The base of a machine cabinet has a front and a rear sill, each 50 mm high, with 647 mm between their facing sides. Three members join them, one at each end and one in the middle, which makes 360 a year. A 3 mm steel floor lies across all of them and is welded down. It carries a laser source and electrics, and one member may see 500 N at its middle. The finished frame is powder coated and stands in a workshop.

The floor has to lie flat across sills and joining members alike, so this piece takes the sills' 50 mm height. Square S235 tube, 50 x 50 x 3 mm, is sawn square to 647 mm and welded in.

The load hardly matters: 500 N at mid-span gives 500 x 647 / 4 = 81 N m, and on about 7,000 mm³ at the hole in its underside that is about 12 MPa. The 3 mm wall is there for easy welding to the sills and floor.

Both ends are closed by the sills once welded. Trapped air would then blow through the last bit of the seam, and would swell again in the coating oven. One 7 mm hole in the middle of the underside lets it out, where it doesn't show.

The model, in OpenSCAD:

```openscad
// Short sill.

$fn = 96;

TUBE_R = 6;
LEG = 50;  // legs and sills
LEG_WALL = 3;
CABINET_Y = [-350, 400];
SKIN = 1.5;
INNER_Y = [CABINET_Y[0] + SKIN, CABINET_Y[1] - SKIN];
VENT_D = 7;
eps = 0.01;

function mid(span) = (span[0] + span[1]) / 2;

// A rectangle a by b, centred, with corner radius r.
module rounded(a, b, r) {
    offset(r = r) square([a - 2 * r, b - 2 * r], center = true);
}

// A rectangular tube along y, a wide and b high.
module box_tube(span, a, b, wall, r = TUBE_R) {
    length = span[1] - span[0];
    translate([0, mid(span), 0])
        rotate([90, 0, 0])
            difference() {
                linear_extrude(length, center = true)
                    rounded(a, b, r);
                linear_extrude(length + 2 * eps, center = true)
                    rounded(a - 2 * wall, b - 2 * wall, r - wall);
            }
}

module short_sill() {
    difference() {
        box_tube([INNER_Y[0] + LEG, INNER_Y[1] - LEG], LEG, LEG, LEG_WALL);
        // vent for welding
        translate([0, mid(INNER_Y), -LEG / 2 - eps])
            cylinder(d = VENT_D, h = LEG_WALL + 2 * eps);
    }
}

short_sill();
```
